Fume leaves a laser cutter's bed at the rear, where the owner clamps on an extraction hose.

- Hose: 200 mm inside diameter, held by a band clamp.
- Duct end: a flat steel plate, 250 wide x 224 high and 5 mm thick. Its round opening will be cut to suit this part's bore.
- A sheet cover stands with its outer face 210 mm behind that plate. It lifts straight up and off for service, by a slot 208 mm wide that is open at the bottom.
- Flow: 2000 m³/h of warm, dusty air.
- Load: 200 N sideways at the outer end, from a tugged hose.
- Quantity: 200 a year.

The hose sets the outside at 200 mm, and the cover's slot leaves only 4 mm a side. A rolled bead at the outer end would stay clear of it, since the cover lifts straight up, but the band clamp holds the hose without one. So the part is a plain round steel sleeve, welded to the plate and painted.

Tube is not normally stocked at 200 mm outside: the usual sizes step from 193.7 to 219.1. The sleeve is therefore rolled from 3 mm sheet, cut 300 x 619, and butt-welded along its seam, which is ground flush outside where the hose sits.

It is 300 mm long: 210 to reach the cover's face and 90 beyond it for hose and clamp.

With a 3 mm wall the bore is 194 mm, and 2000 m³/h passes at 0.556/0.0296 = 19 m/s. Strength hardly matters. The tug makes 200 x 300 = 60,000 N mm on a section of about 90,000 mm³, which is under 1 MPa. The wall is chosen for easy welding to the 5 mm plate.

The model, in CadQuery:

```python
"""Exhaust spigot, drawn upright: z = 0 is the end welded to the plate, and z points to the machine's rear."""

import cadquery as cq

HEAVY_SHEET = 3
BED_TUBE_H = 150
ZONE = 915  # pitch of the four extraction zones
CROSS_Y = [380] + [1380 + ZONE * k for k in range(5)]
DUCT_Y = (CROSS_Y[1] + BED_TUBE_H / 2, CROSS_Y[-1] + BED_TUBE_H / 2)
DUCT_T = 5
SPIGOT = 200
SPIGOT_END = 5420

# takes a 200 mm exhaust hose behind the rear cover
result = (
    cq.Workplane("XY")
    .circle(SPIGOT / 2)
    .circle(SPIGOT / 2 - HEAVY_SHEET)
    .extrude(SPIGOT_END - DUCT_Y[1] - DUCT_T)
)
```
